- Covers the knee drive of a humanoid robot's left leg on its inner side, where guests can see it.
- Datum: knee centre; x outward along the knee's axis, y rearward, z up.
- Drive: 90 mm across from x = 17 inward to x = −25, then 77 mm to x = −39; three screw heads stand within the 90 mm as far as x = −28. Its outgoing leads cross behind it, as far as x = −41. Its plugs leave upward at about x = −36, within 16 mm either side of the middle.
- Thigh link: its ring begins at x = 17. Its inward face at x = 6 has M3 threads at (y, z) = (−34, 50) and (−10, 57), and is cut away to a radius of 49.5 mm round the drive.
- Thigh and shin covers end at a radius of 49.6 mm; the shin's turn through 130°.
- Load: knocks and its own weight.
- Must come off inward without disturbing the drive. 20 a year.

Only 4.6 mm lie between the drive and the moving covers. A 2.5 mm wall with 0.5 mm inside it leaves 1.6 mm to the covers, and makes a cup 96 mm across. It is printed in PA12 and painted; a mould for 20 a year would never pay.

The cup slides on from the inner side and stops 0.5 mm short of the thigh's ring. Two flat lugs, 2.5 mm thick, reach up to the link's threads, so the drive itself carries no cover screws.

The closed end is 2 mm thick and clears the drive by 3 mm, and the leads behind it by 1 mm. Its outer edge is rounded to 13 mm, so that it looks like a joint and not a tin. A square corner inside would break through that radius, so the inside tapers too. The thinnest place there is still only about 0.9 mm, and a ring groove 1.1 mm deep in the end face leaves as little. These are the weak spots in a hard knock. A slot 12 by 32 mm at the top lets the plugs in. Beside it, the rounded edge of the closed end would thin to nothing over its last 2 mm, which would crumble and leave a sharp edge near the leads. So that edge is cut back by 2 mm along the slot, to where it is 1 mm thick.

To take the cup off, remove the thigh covers, which hide the lugs, and pull the plugs out through the slot first.

CAD program (OpenSCAD, mm):

```openscad
// Left knee barrel.

$fn = 192;
eps = 0.01;

LINE_WIDTH = 2.4;  // panel lines
LINE_DEPTH = 1.1;
d = 90;
length = 57;
KNEE_SEAT = 17;
POST_FLOOR = 2.5;
M3_CLEAR = 3.4;
BARREL_WALL = 2.5;
FAR = 200;  // beyond any cover

// the link's face, and the screws [y, z] from the axis
face = 6;
screws = [[-34, 50], [-10, 57]];

radius = d / 2 + 0.5 + BARREL_WALL;
end = KNEE_SEAT - length - 4;
corner = 13;

module block(x0, x1, y0, y1, z0, z1) {
    translate([x0, y0, z0]) cube([x1 - x0, y1 - y0, z1 - z0]);
}

// A cylinder along x, with its centre at (y, z).
module rod(d, start, end, y = 0, z = 0) {
    translate([start, y, z]) rotate([0, 90, 0]) cylinder(d = d, h = end - start);
}

// The cup's wall and closed end, as [radius, x] points turned about x.
module cup() {
    rotate([0, 90, 0]) rotate_extrude() polygon(concat(
        [[0, end]],
        [for (i = [0:48]) let (a = -90 + i * 90 / 48)
            [radius - corner + corner * cos(a), end + corner + corner * sin(a)]],
        [
            [radius, KNEE_SEAT - 0.5],
            [radius - BARREL_WALL, KNEE_SEAT - 0.5],
            [radius - BARREL_WALL, end + 12],
            [radius - 8, end + 2],
            [0, end + 2]
        ]
    ));
}

module lug(y, z) {
    difference() {
        block(face - POST_FLOOR, face, y - 4, y + 4, 20, z + 4);
        rod(2 * radius - 2, -FAR, FAR);
        rod(M3_CLEAR, -FAR, FAR, y, z);
    }
}

// A cup over a knee drive, screwed to the link above it.
module joint_barrel() {
    difference() {
        union() {
            cup();
            for (s = screws) lug(s[0], s[1]);
        }

        // the plugs go in here; the closed end stops where it is still 1 mm thick
        difference() {
            block(end - 1, end + 14, -16, 16, 20, FAR);
            rod(2 * radius - 16, -FAR, end + 2 + eps);
        }

        // panel line
        difference() {
            rod(d * 0.6, end - 1, end + LINE_DEPTH);
            rod(d * 0.6 - 2 * LINE_WIDTH, -FAR, FAR);
        }
    }
}

joint_barrel();
```
